Five ring-shaped blades shade the middle of a cryopump's inlet and need a frame that holds them and carries their heat, 3.8 W, out to a screen at 65 to 80 K. The blades have flat feet 2.5 mm wide, the smallest ending at 8 mm radius and the rest following at 9 mm steps, and the largest blade reaches 53 mm; the screen is 186 mm inside and has four lugs with M4 threads on a 175 mm circle, facing the inlet 13.2 mm behind its sealing face, each with 0.2 mm indium foil on it. Argon must flow freely through the ring between blades and screen, nothing may reach the sealing face because a gate valve closes there, and the frame lives in high vacuum with a 70 °C bake; plan for 400 a year.

The frame has to conduct well and block little gas, which suits four narrow arms in a cross. It is laser cut flat from 3 mm OFHC copper.

Each arm is 5 mm wide. It takes a quarter of the heat over the 38.5 mm from the largest blade's foot to the pad, and warms by 0.95 W × 38.5 mm / (15 mm² × 0.5 W/mm·K) = about 5 K. The arms and their pads cover only about 5% of the open ring.

The blades' feet are soldered across the arms, on the face that also meets the lugs. One flat face therefore serves every joint, and the whole frame is nickel-plated afterwards.

The arms end in 10 mm pads with 4.5 mm holes. A pad gives a 9 mm spring washer a full seat and still clears the screen by 0.5 mm. The frame's front is 10 mm behind the sealing face, so an M4 head and its washer stay 5 mm inside. The inner corners have 5 mm radii.

CAD program (CadQuery, mm):

```python
"""Louver cross. Four arms carry the blades and cool them; each ends in a pad on a lug of the screen.
z is 0 at the frame's front, 10 mm behind the inlet's sealing face, and runs into the pump."""

import cadquery as cq

CLEAR = {3: 3.4, 4: 4.5, 5: 5.5, 6: 6.6}
CROSS_T = 3
CROSS_W = 5
CROSS_PAD = 10
LOUVER_PCD = 175

pads = (
    cq.Workplane("XY")
    .polarArray(LOUVER_PCD / 2, 0, 360, 4)
    .circle(CROSS_PAD / 2)
    .extrude(CROSS_T)
)

result = (
    cq.Workplane("XY")
    .box(LOUVER_PCD, CROSS_W, CROSS_T, centered=(True, True, False))
    .union(cq.Workplane("XY").box(CROSS_W, LOUVER_PCD, CROSS_T, centered=(True, True, False)))
    .union(pads)
    .edges("|Z")
    .filter(lambda e: e.Center().Length < LOUVER_PCD / 2)
    .fillet(CROSS_W)
    .faces(">Z")
    .workplane(origin=(0, 0, CROSS_T))
    .polarArray(LOUVER_PCD / 2, 0, 360, 4)
    .hole(CLEAR[4])
)
```
